Three chuck jaws, at 0, 120 and 240°, are pulled in and pushed out by this sleeve as a piston moves it 6.4 mm down and up with 2,020 N; heights run from its lower end, in the raised position. Each jaw ends in a T-head 8.4 mm wide and 2.76 mm thick on a 4 mm web, tilted 14° outward going down, its inner face 6.5 mm from the axis if extended to height 32, and reaching from 17 to 31 mm; the heads must enter from above in assembly, and each carries about 1,790 N, greased. The sleeve slides in a fixed 30 mm bore, plain from 6 to 16.5 mm, which it must seal, stands 5 mm deep in a 30 mm piston socket held by three M4 screws on an 18 mm circle between the jaws, and surrounds a fixed 10 mm tube under a cover at 32.5 mm; 300 a year.

The grooves slide under load, so the sleeve is 16MnCr5, turned, milled, case-hardened above its threads and ground. It is 29.96 mm across and 32 mm long, 0.5 mm short of the cover.

Each T-groove is 10 mm wide and 2.8 mm deep behind a 5 mm mouth, cut at 14°. It fits the head closely only in thickness, so it drives the jaw without guiding it sideways. Roots of R0.8 ease the stress at the lips.

The grooves occupy the top 10 mm and run out into a 17 mm waist, which gives the cutter an exit and stores grease. A 0.8 mm funnel at each upper end catches the head in assembly.

One outer O-ring groove, at 13.8 mm, stays on the plain bore through the whole stroke. A second, at 2.6 mm, seals in the piston's socket. A third, inside the 10.4 mm bore, seals on the tube.

The part in build123d (millimetres):

```python
"""Wedge sleeve. Upper piston rod, with three inclined T-grooves above its waist; z = 0 is the end that stands in the piston"""

from math import cos, radians, sin, tan
from build123d import *

SEAM_CHAMFER = 0.3
LEAD = 0.5  # lead-in of bores and spigots
PLAY = 0.04
M4_TAP = (4, 0.7, 3.3, 7.5, 10)
DRILL_POINT = 140
ROD_D = 30
PISTON_SCREW_CIRCLE = 18
SLEEVE_SEAL = (26, 2, 26.5, 2.65, 13.8)  # runs in the plain part of the fixed 30 mm bore
SOCKET_SEAL = (*SLEEVE_SEAL[:2], 26.8, 2.65, 2.6)  # the same ring, still, in the piston's socket
TUBE_SEAL = (10, 1.5, 12.6, 2, 13.5)
JAW_ANGLES = (0, 120, 240)
BETWEEN_JAWS = tuple(a + 60 for a in JAW_ANGLES)
TUBE_WAY_D = 10.4
WEDGE_ANGLE = 14
WEDGE_R = 6.5  # of the groove's floor at the sleeve's top
WEDGE_H = 10  # the grooved part of the sleeve: the wall behind a lip is 2.3 at its thinnest, and at full thrust the roots of lips and T-head bear about 330 MPa
GROOVE_W, GROOVE_H, GROOVE_RADIUS, MOUTH_W = 10, 2.8, 0.8, 5
GROOVE_LEAD = 0.8  # a 45 degree funnel round each groove's upper end
FUNNEL_W = GROOVE_H / cos(radians(WEDGE_ANGLE))
FUNNEL_R = WEDGE_R + GROOVE_LEAD * tan(radians(WEDGE_ANGLE)) + FUNNEL_W / 2
FUNNEL = [((FUNNEL_R, (FUNNEL_W - GROOVE_W) / 2), (FUNNEL_R, (GROOVE_W - FUNNEL_W) / 2), FUNNEL_W),  # from, to and width, across the groove and out through its mouth
          ((WEDGE_R + MOUTH_W / 2 + LEAD, 0), (ROD_D / 2 + 1, 0), MOUTH_W)]
WAIST_D, WAIST_H, WAIST_RADIUS = 17, 5.5, 1  # the grooves run out in it, and it stores grease
SLEEVE_H = 32
WAIST_Z = SLEEVE_H - WEDGE_H - WAIST_H


def polar(circle, angles, z=0):
    return [(circle / 2 * cos(radians(a)), circle / 2 * sin(radians(a)), z) for a in angles]


def wedge_plane(top, angle=0):
    """A groove's floor: from its upper edge at height top, x runs down the slope and z stands out of it."""
    a = radians(WEDGE_ANGLE)
    return Plane(Rot(0, 0, angle) * Plane((WEDGE_R, 0, top), x_dir=(sin(a), 0, -cos(a)), z_dir=(cos(a), 0, sin(a))).location)


def turned(outline):
    """The solid that an outline of (radius, z) sweeps about z."""
    with BuildPart() as solid:
        with BuildSketch(Plane.XZ):
            Polygon(*outline, align=None)
        revolve(axis=Axis.Z)
    return solid.part


def tapped(tap):
    """A blind tapped hole below z = 0."""
    d, _, drill_d, depth, drill_depth = tap
    point = drill_d / 2 / tan(radians(DRILL_POINT / 2))
    return turned([(0, 0), (d / 2 + 0.1, 0), (d / 2, -0.1), (d / 2, -depth), (drill_d / 2, -depth), (drill_d / 2, -drill_depth), (0, -drill_depth - point)])


def seal_groove(seal, face_d):
    """The ring that an O-ring's groove takes out of a shaft or bore of face_d."""
    _, _, root_d, width, z = seal
    open_r = face_d / 2 + (0.5 if face_d > root_d else -0.5)
    return turned([(root_d / 2, z - width / 2), (open_r, z - width / 2), (open_r, z + width / 2), (root_d / 2, z + width / 2)])


r, bore, waist_top = (ROD_D - PLAY) / 2, TUBE_WAY_D / 2, WAIST_Z + WAIST_H
with BuildPart() as sleeve:
    add(turned([
        (bore, 0), (r - SEAM_CHAMFER, 0), (r, SEAM_CHAMFER), (r, WAIST_Z - SEAM_CHAMFER), (r - SEAM_CHAMFER, WAIST_Z), (r - SEAM_CHAMFER, waist_top), (r, waist_top + SEAM_CHAMFER),
        (r, SLEEVE_H - LEAD), (r - LEAD, SLEEVE_H), (bore + SEAM_CHAMFER, SLEEVE_H), (bore, SLEEVE_H - SEAM_CHAMFER)]))
    with BuildSketch(Plane.XZ):
        with Locations((WAIST_D / 2, WAIST_Z)):
            RectangleRounded(ROD_D, WAIST_H, WAIST_RADIUS, align=Align.MIN)
    revolve(axis=Axis.Z, mode=Mode.SUBTRACT)
    for seal in (SOCKET_SEAL, SLEEVE_SEAL):
        add(seal_groove(seal, ROD_D), mode=Mode.SUBTRACT)
    add(seal_groove(TUBE_SEAL, TUBE_WAY_D), mode=Mode.SUBTRACT)

    # T-grooves with rounded roots, each with its funnel
    for angle in JAW_ANGLES:
        wedge = wedge_plane(SLEEVE_H, angle)
        with BuildSketch(Plane(wedge.origin, x_dir=wedge.y_dir, z_dir=wedge.x_dir)):
            RectangleRounded(GROOVE_W, GROOVE_H, GROOVE_RADIUS, align=(Align.CENTER, Align.MIN))
            Rectangle(MOUTH_W, ROD_D / 2, align=(Align.CENTER, Align.MIN))
        extrude(amount=WEDGE_H + WAIST_H / 2, both=True, mode=Mode.SUBTRACT)
        for start, end, width in FUNNEL:
            with BuildSketch(Plane.XY.offset(SLEEVE_H).rotated((0, 0, angle))):
                SlotArc(Edge.make_line(start, end), width + 2 * GROOVE_LEAD)
            extrude(amount=-1.5 * GROOVE_LEAD, taper=45, mode=Mode.SUBTRACT)

    with Locations(*polar(PISTON_SCREW_CIRCLE, BETWEEN_JAWS)):
        add(tapped(M4_TAP), rotation=(180, 0, 0), mode=Mode.SUBTRACT)

result = sleeve.part
```
